- Closes the gear case of a scooter's drive axle and bolts it to the frame.
- Measured from the joint face outward, and from the axle's axis, in mm:
  - axle: bearing 42 × 12 at 25 to 37; wheel bearing 35 × 10 at 40 to 50, then its circlip and a 35 × 5 seal
  - lay shaft, 45.6 above: bearing 30 × 9 at 27.5 to 36.5
  - input shaft, 80.7 above: bearing 26 × 8 at 27.5 to 35.5
  - frame: face at 52.5, pilot 42 × 5, four M6 at radius 32, 30° above and below the level
  - gears: 75.5 across to 11.5 on the axle; 59.7 across to 23.5 on the lay shaft
  - case: a 0.5 gasket on the joint face; six M5 at (±37, 52), (±40.6, 24.6), (±33.8, −33.8); dowels at (±31, 30); two long M5 pass at (±33, 80.7)
- An M10 × 1 breather sits on top.
- The wheel bearing brings 1.6 kN; each gear shaft needs end play.
- Grease inside, rain outside. Yearly need: 20,000.

The wheel's 1.6 kN enters this piece at the bearing's middle, only 7.5 mm behind the frame's face, so the load hardly has to travel. Four webs run from the hub to the M6 bosses, which are tapped 10 mm deep.

It is die cast in A380, then machined from the joint, from the frame side and at the breather. The outside steps down with the gears: 20.5 mm deep at the final gear's rim, 32.5 over the lay wheel, 40.5 over the bearings. That keeps the end walls near 3.5 mm where one flat box would be deep and heavy.

Each gear bearing's seat is 0.25 mm deeper than the bearing's place. This is the end play, so the shafts can't be clamped when the cover is tightened. The dowel holes are 0.02 mm over size, so the cover slides on yet keeps the seats in line. Slides form the side ribs and the breather's boss.

The part in CadQuery (millimetres):

```python
"""Gear cover."""

from math import acos, atan2, cos, degrees, hypot, radians, sin, tan
import cadquery as cq

MODULE_1 = 1
TEETH_INPUT = 11
TEETH_WHEEL = 55
HELIX = 20
MODULE_2 = 1.25
TEETH_PINION = 14
TEETH_FINAL = 59
END_PLAY = 0.25  # of each gear shaft, behind its bearing in the cover
RISE_LAY = MODULE_2 * (TEETH_PINION + TEETH_FINAL) / 2
RISE_MOTOR = RISE_LAY + MODULE_1 * (TEETH_INPUT + TEETH_WHEEL) / 2 / cos(radians(HELIX))
AXLE, LAY, MOTOR = (0, 0), (0, RISE_LAY), (0, RISE_MOTOR)
BEARINGS = {"629": (9, 26, 8), "6000": (10, 26, 8), "6001": (12, 28, 8), "6003": (17, 35, 10), "6004": (20, 42, 12), "6200": (10, 30, 9)}
X_INPUT_LEFT = -36
X_LAY_LEFT = -37
X_CARRIER_LEFT = -37.5
DRAFT, EDGE, BLEND, WALL, GASKET = 1.5, 1.2, 1, 3.5, 0.5
FINAL_R, LAY_R, NECK_R = 47, 34.3, 19.8  # outside, at the joint
FINAL_ROOM = 42.5
LAY_ROOM = 31.3
NECK_ROOM = 16
DRUM_ROOM = 33.5
DRUM_R = 38.3
BULGE_R = 21.3
BOSS_R = 5.4
LONG_BOSS_R = 6
X_STEP, X_LAY_BOSS_END, X_LAY_FACE, X_FRONT = -21, -23, -33, -41
CARRIER_HUB_R = 24.5
CASE_SCREWS = [(37, 52), (40.6, 24.6), (33.8, -33.8)]  # and mirrored
LUG_ROOTS = [((26, 52), 6), ((30, 24), 8.3), ((27, -27), 6)]
MOTOR_SCREW_R = 33
DOWELS = [(-31, 30), (31, 30)]
DOWEL_D = 4
LUG_WEB = [(17, 73), (22, 70.5), (22.4, 75.5), (17, 77)]  # fills the notch under each long lug
COVER_POCKET = (5.5, 64.3)
POCKET_R = 1.8
LUG_POCKET = ((24.6, 3), (22, 3.2))  # centre and radius of its two ends
RIB_AT, RIB_WIDTH, RIB_R, RIB_EDGE = 9, 3.2, 38.5, 0.7
GUSSET = [(40, -3), (46.4, -8), (46.4, -24), (37.5, -33.4), (32, -30)]
X_BREATHER, BREATHER_SEAT, BREATHER_BOSS_D = -18.5, 25, 14.5
X_MOUNT_LEFT = -53
MOUNT_R, MOUNT_ANGLES, MOUNT_BOSS_R, PILOT_D, PILOT_LENGTH = 32, (30, 150, 210, 330), 5, 42, 5
WHEEL_BEARING_SUNK = 7.5
BORE_CLIP_GROOVE = (37, 1.6)
DRILL_POINT = 1 / tan(radians(59))  # height of a drill's point over its radius


def polar(r, angle, centre=(0, 0)):
    return centre[0] + r * cos(radians(angle)), centre[1] + r * sin(radians(angle))


def ring_of(r, angles, centre=(0, 0)):
    return [polar(r, a, centre) for a in angles]


def both_sides(points):
    return [(side * u, v) for u, v in points for side in (-1, 1)]


def turned(points, centre=(0, 0)):
    """A round body about a vertical axis, from the (radius, station) points of its half section."""
    return cq.Workplane("XZ", origin=(*centre, 0)).polyline(points).close().revolve(360, (0, 0, 0), (0, 1, 0))


def lug(tip, tip_r, root, root_r):
    """A lug's outline: two circles and their tangents."""
    way = degrees(atan2(tip[1] - root[1], tip[0] - root[0]))
    spread = degrees(acos((root_r - tip_r) / hypot(tip[0] - root[0], tip[1] - root[1])))
    nose = [polar(tip_r, way + a, tip) for a in (-spread, 0, spread)]
    heel = [polar(root_r, way + a, root) for a in (spread, 180, -spread)]
    wire = (
        cq.Workplane()
        .moveTo(*nose[0])
        .threePointArc(nose[1], nose[2])
        .lineTo(*heel[0])
        .threePointArc(heel[1], heel[2])
        .close()
        .val()
    )
    return cq.Face.makeFromWires(wire)


def circles(*rounds, blend=0, extra=()):
    """Circles (centre, radius) and other outlines run together, their inside corners blended."""
    faces = [cq.Face.makeFromWires(cq.Wire.makeCircle(r, cq.Vector(*centre, 0), cq.Vector(0, 0, 1))) for centre, r in rounds]
    faces += extra
    face = faces[0]
    if len(faces) > 1:
        face = face.fuse(*faces[1:]).clean().Faces()[0]
    return face.fillet2D(blend, kinks(face)) if blend else face


def kinks(face):
    """The corners of an outline at which its edges don't run on smoothly."""
    found = []
    for vertex in face.Vertices():
        ways = [e.tangentAt(t) for e in face.Edges() for t in (0, 1) if (e.positionAt(t) - vertex.Center()).Length < 1e-4]
        if len(ways) == 2 and abs(ways[0].dot(ways[1])) < 0.999:
            found.append(vertex)
    return found


def rim(face, inset, z):
    """The smooth outline of a face, moved in by the inset and up to z."""
    up = cq.Vector(0, 0, 1)
    edges = []
    for edge in face.outerWire().Edges():
        if edge.IsClosed():
            return cq.Wire.makeCircle(edge.radius() - inset, edge.Center() + up * z, up)
        # run each edge with the face on its left
        probe = edge.positionAt(0.5) + up.cross(edge.tangentAt(0.5)) * 0.05
        turn = 1 if face.distance(cq.Vertex.makeVertex(*probe.toTuple())) < 1e-6 else -1
        a, b, c = [edge.positionAt(t) + up.cross(edge.tangentAt(t)) * (turn * inset) + up * z for t in (0, 0.5, 1)[::turn]]
        edges.append(cq.Edge.makeLine(a, c) if edge.geomType() == "LINE" else cq.Edge.makeThreePointArc(a, b, c))
    return cq.Wire.assembleEdges(edges)


def tier(face, start, end, slope=DRAFT, edge=0):
    """A cast block or pocket from one station to another, with its draft and a rounded rim at the end."""
    inset = (end - start) * tan(radians(slope))
    block = cq.Workplane(obj=cq.Solid.makeLoft([rim(face, 0, start), rim(face, inset, end)], True))
    return block.faces(">Z").edges().fillet(edge) if edge else block


def inside_corners(body, before=None):
    """The edges along which two faces of the body meet in a sharp hollow corner, without those it had before."""
    solid, sides = body.solids().val(), {}
    for face in solid.Faces():
        for edge in face.Edges():
            sides.setdefault(edge.hashCode(), []).append(face)
    old = None if before is None else cq.Compound.makeCompound(before.edges().vals())
    found = []
    for edge in solid.Edges():
        faces = sides[edge.hashCode()]
        if len(faces) != 2:
            continue
        middle = edge.positionAt(0.5)
        a, b = [f.normalAt(middle) for f in faces]
        if a.dot(b) < 0.98 and solid.isInside(middle + (a - b) * 0.05):
            if old is None or old.distance(cq.Vertex.makeVertex(*middle.toTuple())) > 1e-3:
                found.append(edge)
    return found


def drilled(d, start, end, point=True):
    """A drilled hole along Z at the origin: full size from start to end, and the drill's point beyond."""
    tip = end + (1 if end > start else -1) * d / 2 * DRILL_POINT * point
    return turned([(0, start), (d / 2, start), (d / 2, end), (0, tip)])


def tapped(d, pitch, start, end):
    """A blind tapped hole: the thread from start to end, drilled three pitches deeper."""
    way, core = 1 if end > start else -1, (d - pitch) / 2
    floor = end + way * 3 * pitch
    return turned([(0, start), (d / 2, start), (d / 2, end), (core, end), (core, floor), (0, floor + way * core * DRILL_POINT)])


def depth(station):
    """A station (X_...) as a depth from the cover's joint face. Stations count from the case's joint face, across the gasket, and are negative on the cover's side."""
    return -GASKET - station


def screw_lugs(*which):
    return [lug((s * CASE_SCREWS[k][0], CASE_SCREWS[k][1]), BOSS_R, (s * LUG_ROOTS[k][0][0], LUG_ROOTS[k][0][1]), LUG_ROOTS[k][1]) for k in which for s in (-1, 1)]


def long_lugs():
    return [lug((s * MOTOR_SCREW_R, RISE_MOTOR), LONG_BOSS_R, (s * 12, RISE_MOTOR), 7.5) for s in (-1, 1)]


def gear_room(*rounds):
    """The room for the gears at the joint, with a land for each dowel."""
    lands = [lug((u, v), DOWEL_D, (1.25 * u, v), 7) for u, v in DOWELS]
    room = circles(*rounds).cut(*lands).clean().Faces()[0]
    return room.fillet2D(1.5, kinks(room))


def lug_pockets():
    (tip, tip_r), (root, root_r) = LUG_POCKET
    return [lug((s * tip, RISE_MOTOR), tip_r, (s * root, RISE_MOTOR), root_r) for s in (-1, 1)]


def side_ribs(z):
    """The arched ribs between the upper screw bosses and the gussets on the lower ones."""
    half = RIB_WIDTH / 2
    foot = (LAY_R - 1.5, z - half - 0.4)
    arch = (
        cq.Sketch()
        .polygon([foot, (RIB_R, z - half), (RIB_R, z + half), (LAY_R - 1.5, z + half + 0.4), foot])
        .vertices(">X")
        .fillet(RIB_EDGE)
    )
    rib = (
        cq.Workplane("XZ", origin=(*LAY, 0))
        .placeSketch(arch)
        .revolve(49, (0, 0, 0), (0, 1, 0))
        .rotate((*LAY, 0), (*LAY, 1), 10)
    )
    thickness = (
        cq.Workplane("XZ", origin=(0, 40, 0))
        .polyline([(30, z - half - 0.5), (47, z - half + 0.1), (47, z + half - 0.1), (30, z + half + 0.5)])
        .close()
        .extrude(80)
    )
    gusset = (
        cq.Workplane(origin=(0, 0, z - 3))
        .polyline(GUSSET)
        .close()
        .extrude(6)
        .intersect(thickness)
        .edges()
        .fillet(RIB_EDGE)
    )
    return rib.union(gusset).union(rib.mirror("YZ")).union(gusset.mirror("YZ"))


def bearing_seat(name, mouth, floor):
    """A seat's contour from its mouth to its shoulder, with a lead-in."""
    r, way = BEARINGS[name][1] / 2, 1 if floor > mouth else -1
    return [(r + 0.5, mouth), (r, mouth + way * 0.5), (r, floor)]


def cover_casting():
    """The cover as it leaves the die, without bores and machining stock. Z is the depth from the joint."""
    front, step, lay_face, mount = depth(X_FRONT), depth(X_STEP), depth(X_LAY_FACE), depth(X_MOUNT_LEFT)
    cover = (
        tier(circles((AXLE, FINAL_R), extra=screw_lugs(1, 2), blend=BLEND), 0, step, edge=EDGE)
        .union(tier(circles((LAY, LAY_R)), 0, lay_face, edge=EDGE))
        .union(tier(circles((AXLE, DRUM_R), (LAY, BULGE_R), (MOTOR, NECK_R), blend=BLEND), 0, front, slope=1.2, edge=EDGE))
    )
    cover = cover.newObject(inside_corners(cover)).fillet(BLEND)

    before = cover
    for shape in screw_lugs(0):
        cover = cover.union(tier(shape, 0, depth(X_LAY_BOSS_END), edge=EDGE))
    for shape in long_lugs():
        cover = cover.union(tier(shape, 0, step, edge=0.8))
    cover = cover.newObject(inside_corners(cover, before)).fillet(BLEND)

    corners = [cq.Vector(x, y, 0) for x, y in [(-2.4, -5), (2.4, -5), (2.4, 4.6), (-2.4, 4.6)]]
    block = cq.Face.makeFromWires(cq.Wire.makePolygon(corners, close=True))
    block = block.fillet2D(1, block.Vertices())
    for x, y in both_sides([(LAY_R - 2, CASE_SCREWS[0][1])]):
        cover = cover.union(tier(block, step, depth(X_LAY_BOSS_END) + 2.5, edge=0.8).translate((x, y, 0)))
    for s in (-1, 1):
        web = cq.Workplane().polyline([(s * u, v) for u, v in LUG_WEB[::s]]).close().extrude(step - 1, taper=DRAFT)
        cover = cover.union(web)

    # where the arched ribs meet the wall and the lugs
    before = cover
    cover = cover.union(side_ribs(depth(-RIB_AT)))
    feet = [e for e in inside_corners(cover, before) if RISE_LAY <= e.positionAt(0.5).y <= RISE_MOTOR]
    cover = cover.newObject(feet).fillet(RIB_EDGE)

    webs = [lug(polar(MOUNT_R, a), MOUNT_BOSS_R + 0.1, polar(18, a), MOUNT_BOSS_R - 1) for a in MOUNT_ANGLES]
    cover = cover.union(tier(circles((AXLE, PILOT_D / 2 + 1.5), extra=webs, blend=2.5), front - 2, mount))
    feet = [e for e in inside_corners(cover) if abs(e.positionAt(0.5).z - front) < 1e-3 and e.Length() > 10]
    cover = cover.newObject(feet).fillet(BLEND)
    end = mount + PILOT_LENGTH
    cover = cover.union(turned([(0, mount - 1), (PILOT_D / 2, mount - 1), (PILOT_D / 2, end - 1), (PILOT_D / 2 - 1, end), (0, end)]))

    before = cover
    boss = cq.Solid.makeCone(
        BREATHER_BOSS_D / 2 + 0.4,
        BREATHER_BOSS_D / 2,
        9,
        cq.Vector(0, RISE_MOTOR + BREATHER_SEAT - 9, depth(X_BREATHER)),
        cq.Vector(0, 1, 0),
    )
    cover = cover.union(cq.Workplane(obj=boss))
    cover = cover.newObject(inside_corners(cover, before)).fillet(BLEND)

    room = (
        tier(gear_room((AXLE, FINAL_ROOM)), 0, step - WALL, slope=2, edge=BLEND)
        .union(tier(circles((LAY, LAY_ROOM)), 0, lay_face - WALL, edge=BLEND))
        .union(tier(circles((MOTOR, NECK_ROOM)), 0, depth(X_INPUT_LEFT + 8)))
        .union(tier(circles((AXLE, DRUM_ROOM)), step - WALL - 1, front - WALL, slope=2, edge=BLEND))
    )
    for pocket in lug_pockets():
        room = room.union(tier(pocket, 0, step - WALL, slope=2, edge=BLEND))
    room = room.cut(tier(circles((AXLE, CARRIER_HUB_R)), depth(X_CARRIER_LEFT + 12), front, slope=-3))
    room = room.cut(tier(circles((LAY, BULGE_R - 3)), depth(X_LAY_LEFT + 9), front, slope=-3))
    for a in MOUNT_ANGLES:
        pad = lug(polar(MOUNT_R + 3, a), 5, polar(20, a), 4)
        room = room.cut(tier(pad, front - WALL - 3, front, slope=-5))
    for centre in both_sides([COVER_POCKET]):
        room = room.union(tier(circles((centre, POCKET_R)), lay_face - 2 * WALL, front - 5, slope=2))
    return cover.cut(room)


def wheel_bore(end):
    """The contour of a wheel bearing's bore, from its shoulder out to the pilot's end: bearing, DIN 472 groove, seal."""
    r, clip, groove_r = BEARINGS["6003"][1] / 2, end - WHEEL_BEARING_SUNK, BORE_CLIP_GROOVE[0] / 2
    return [(r, clip - 10), (r, clip), (groove_r, clip), (groove_r, clip + BORE_CLIP_GROOVE[1]), (r, clip + BORE_CLIP_GROOVE[1]), (r, end - 0.5), (r + 0.5, end)]


def cover_bores():
    """Each bore of the cover: its centre and its contour."""
    wheel = wheel_bore(depth(X_MOUNT_LEFT) + PILOT_LENGTH)
    carrier, lay, pinion = (depth(station) + END_PLAY for station in (X_CARRIER_LEFT, X_LAY_LEFT, X_INPUT_LEFT))
    return {
        "axle": (AXLE, [*bearing_seat("6004", depth(X_CARRIER_LEFT + 12), carrier), (15.5, carrier), (15.5, wheel[0][1]), *wheel]),
        "lay": (LAY, [*bearing_seat("6200", depth(X_LAY_LEFT + 9), lay), (12, lay), (12, lay + 0.8)]),
        "motor": (MOTOR, [*bearing_seat("629", depth(X_INPUT_LEFT + 8), pinion), (10.5, pinion), (10.5, pinion + 1.2)]),
    }


mount = depth(X_MOUNT_LEFT)
cover = cover_casting()
for centre, contour in cover_bores().values():
    cover = cover.cut(turned([(0, contour[0][1]), *contour, (0, contour[-1][1])], centre))
for x, y in both_sides(CASE_SCREWS):
    cover = cover.cut(tapped(5, 0.8, 0, 11).translate((x, y, 0)))
for x, y in ring_of(MOTOR_SCREW_R, (0, 180), MOTOR):
    cover = cover.cut(drilled(5.5, -1, depth(X_STEP) + 1, False).translate((x, y, 0)))
for x, y in DOWELS:
    cover = cover.cut(drilled(DOWEL_D + 0.02, 0, 6.5).translate((x, y, 0)))
for x, y in ring_of(MOUNT_R, MOUNT_ANGLES):
    cover = cover.cut(tapped(6, 1, mount, mount - 10).translate((x, y, 0)))
breather = cq.Workplane("XZ", origin=(0, RISE_MOTOR + BREATHER_SEAT, depth(X_BREATHER))).circle(5).extrude(13)  # M10 x 1
cover = cover.cut(breather)

result = cover
```
